This ring is the turning output of a planetary hub drive: three planets (30 teeth, module 1, 20°, 16 mm wide, centres on a 60 mm circle) drive it at z = 0, and it carries the wheel. It turns on two 80 × 100 × 10 mm ball bearings at z = ±9 to ±19, with an 85 × 100 × 6 mm seal at z = 19 to 25, bolt tips on a 100 mm circle down to z = 25.5 and a fixed 110 mm flange from z = 29.5. The wheel bolts up against z = 17.5 with six M6 on a 126 mm circle, a 135 mm pilot and a 114.5 mm bore; a cover with a 99.94 mm spigot 6.5 mm long closes z = −27.5 with six M3 on a 106 mm circle. It sees 60 N m and 2,000 N; the shop makes 800 a year and cannot grind or nitride teeth.

Planets of 30 teeth on a 60 mm circle call for a 90-tooth ring. A 60 N m stop puts 60 / (3 × 0.045) = 444 N on each mesh, or 28 N per mm of face. Tempered 42CrMo4 carries that without case-hardening, so the teeth are broached in the finished state and nothing distorts afterwards.

The ring is turned from heavy tube. The weight stays still while the ring turns, so loose bearing rings would creep; both seats are ground to 99.962 to 99.984 mm for a press fit. Shoulders of 95 mm at z = ±9 stop the bearings.

The drum is 114 mm outside, which leaves 7 mm over the seats for the M3 threads and clears the wheel's bore. The 12 mm flange is ground to 134.97 mm as the wheel's pilot. A 108 mm relief, 4.5 mm deep, clears the bolt tips by 1 mm at the side.

The part in build123d (millimetres):

```python
"""Output ring. The turning ring gear with a bearing seat on each side of its teeth. Origin: the middle of the teeth."""

from math import acos, cos, degrees, dist, radians, sin, tan
from build123d import *

EDGE, FINE, LEAD_IN = 0.5, 0.3, 1.0  # chamfers
PILOT_PLAY = 0.03
PITCH = {2: 0.4, 2.5: 0.45, 3: 0.5, 4: 0.7, 5: 0.8, 6: 1.0}
MOUTH = 0.3  # chamfer of a tapped hole
RUN_OUT = 3  # pitches drilled below a blind thread
MAIN_BORE, MAIN_D, MAIN_W = MAIN_BEARING = (80, 100, 10)  # 6816, with C3 clearance for its pressed outer ring
MAIN_FIT = 0.03
SEAL_LAND, _, SEAL_W = MAIN_SEAL = (85, MAIN_D, 6)
PIN2_D, PLANET2_BORE, FACE2 = NEEDLES2 = (10, 13, 16)
PRESSURE_ANGLE = 20
BACKLASH = 0.025  # off each tooth; with the needles' play it gives 14 minutes of arc at the wheel
RING_ADDENDUM = 0.8  # short ring teeth clear the planets' root fillets
MODULE2 = 1.0
RING2_TEETH = 90
RING2_TIPS, RING2_ROOT = (MODULE2 * (RING2_TEETH + more) for more in (-2 * RING_ADDENDUM, 2.5))
MAIN_GAP = 18  # between the main bearings
HUB_W = 57
RIM_D = 135
RIM_PCD = 126
RIM_HOLES = 6
RIM_T = 12
GAP = 1  # labyrinth round the fixed flange
BOLT_RELIEF_D, BOLT_RELIEF = 108, 4.5  # under the chassis holes, so that an M6 may enter them by 6 to 12
DRUM_D, DRUM_RELIEF = 114, 95
COVER_T = 6
COVER_PCD = 106
COVER_SCREWS = 6
COVER_THREAD = 6.5
FLANGE_D = 110
HUB_Z = COVER_T  # the cover stands proud of the wheel
RIM_Z = HUB_Z + HUB_W
INNER_MAIN_Z = RIM_Z - BOLT_RELIEF - SEAL_W - MAIN_W
STAGE2_Z = INNER_MAIN_Z - MAIN_GAP / 2


def broken(corners):
    """Corners (diameter, z) or (diameter, z, chamfer) of a turned section, as points (radius, z)."""
    points, out = [(c[0] / 2, c[1]) for c in corners], []
    for k, (corner, here) in enumerate(zip(corners, points)):
        if len(corner) == 2:
            out.append(here)
            continue
        for there in (points[k - 1], points[(k + 1) % len(points)]):
            share = corner[2] / dist(here, there)
            out.append(tuple(a + (b - a) * share for a, b in zip(here, there)))
    return out


def half_section(corners):
    """The half section of a turned piece, to revolve about Z."""
    with BuildSketch(Plane.XZ) as section:
        Polygon(*broken(corners), align=None)
    return section.sketch


def with_stock(corners, tips, stock):
    """A gear's half section with stock on the tips, which its toothed outline trims."""
    return half_section([(tips + stock, c[1], *(v + abs(stock) / 2 for v in c[2:])) if c[0] == tips else c for c in corners])


def polar(radius, angle):
    return radius * cos(radians(angle)), radius * sin(radians(angle))


def tapped(size, depth, blind=True):
    """The cutter of a tapped hole that goes down from z = 0."""
    core, drilled = size - PITCH[size], depth + RUN_OUT * PITCH[size]
    floor = [(core, -depth), (core, -drilled), (0, -drilled)] if blind else [(0, -depth)]
    with BuildPart() as cutter:
        revolve(half_section([(0, 0), (size + 2 * MOUTH, 0), (size, -MOUTH), (size, -depth), *floor]), Axis.Z)
    return cutter.part


def flank(module, teeth, shift, thinner, inner, outer):
    """Points (radius, angle from the tooth's middle) along an involute flank between two diameters."""
    alpha, pitch = radians(PRESSURE_ANGLE), module * teeth / 2
    base = pitch * cos(alpha)
    half = radians(90 / teeth) + (shift * module * tan(alpha) - thinner / 2) / pitch + tan(alpha) - alpha
    start = max(inner / 2, base)
    radii = [start + (outer / 2 - start) * share for share in (0, 0.08, 0.3, 0.6, 1)]
    return [(r, degrees(half - tan(acos(base / r)) + acos(base / r))) for r in radii]


def toothed(side, teeth, root, turn=0):
    """A toothed outline patterned from one tooth and its gap, with the middle of a tooth at the angle turn."""
    tip, foot, step = side[-1][0], side[0][1], 360 / teeth
    rising, falling = ([polar(r, way * a) for r, a in side] for way in (-1, 1))
    with BuildLine(mode=Mode.PRIVATE) as tooth:
        Spline(*rising)
        ThreePointArc(rising[-1], (tip, 0), falling[-1])
        Spline(*falling[::-1])
        if root / 2 < side[0][0]:
            Line(polar(root / 2, -foot), rising[0])
            Line(falling[0], polar(root / 2, foot))
        ThreePointArc(*[polar(root / 2, a) for a in (foot, step / 2, step - foot)])
    return Face(Wire([edge.rotate(Axis.Z, turn + k * step) for k in range(teeth) for edge in tooth.edges()]))


def ring_gaps(side, teeth):
    """What the broach takes from a ring gear, leaving a tooth on +x."""
    return toothed(side, teeth, 2 * side[0][0], 180 / teeth)


RING2_FLANK = flank(MODULE2, RING2_TEETH, 0, -BACKLASH, RING2_TIPS, RING2_ROOT)
DRUM_TOP, DRUM_END, MAIN_SEAT = RIM_Z - STAGE2_Z, COVER_T - STAGE2_Z, MAIN_D - MAIN_FIT
OUTPUT_RING_SECTION = [
    (MAIN_SEAT, DRUM_END, LEAD_IN), (DRUM_D, DRUM_END, EDGE), (DRUM_D, DRUM_TOP - RIM_T),
    (RIM_D - PILOT_PLAY, DRUM_TOP - RIM_T, EDGE), (RIM_D - PILOT_PLAY, DRUM_TOP, FINE),
    (FLANGE_D + 2 * GAP, DRUM_TOP, FINE), (FLANGE_D + 2 * GAP, DRUM_TOP - GAP), (BOLT_RELIEF_D, DRUM_TOP - GAP, FINE),
    (BOLT_RELIEF_D, DRUM_TOP - BOLT_RELIEF), (MAIN_SEAT, DRUM_TOP - BOLT_RELIEF, EDGE),
    (MAIN_SEAT, MAIN_GAP / 2), (DRUM_RELIEF, MAIN_GAP / 2), (DRUM_RELIEF, FACE2 / 2), (RING2_TIPS, FACE2 / 2),
    (RING2_TIPS, -FACE2 / 2, MODULE2), (DRUM_RELIEF, -FACE2 / 2), (DRUM_RELIEF, -MAIN_GAP / 2), (MAIN_SEAT, -MAIN_GAP / 2)]

with BuildPart() as ring:
    revolve(with_stock(OUTPUT_RING_SECTION, RING2_TIPS, -1), Axis.Z)
    with Locations((0, 0, DRUM_TOP)), PolarLocations(RIM_PCD / 2, RIM_HOLES):
        add(tapped(6, RIM_T, blind=False), mode=Mode.SUBTRACT)
    with Locations((0, 0, DRUM_END)), PolarLocations(COVER_PCD / 2, COVER_SCREWS):
        add(tapped(3, COVER_THREAD), rotation=(180, 0, 0), mode=Mode.SUBTRACT)
    extrude(Pos(0, 0, -MAIN_GAP / 2) * ring_gaps(RING2_FLANK, RING2_TEETH), MAIN_GAP, dir=(0, 0, 1), mode=Mode.SUBTRACT)

result = ring.part
```
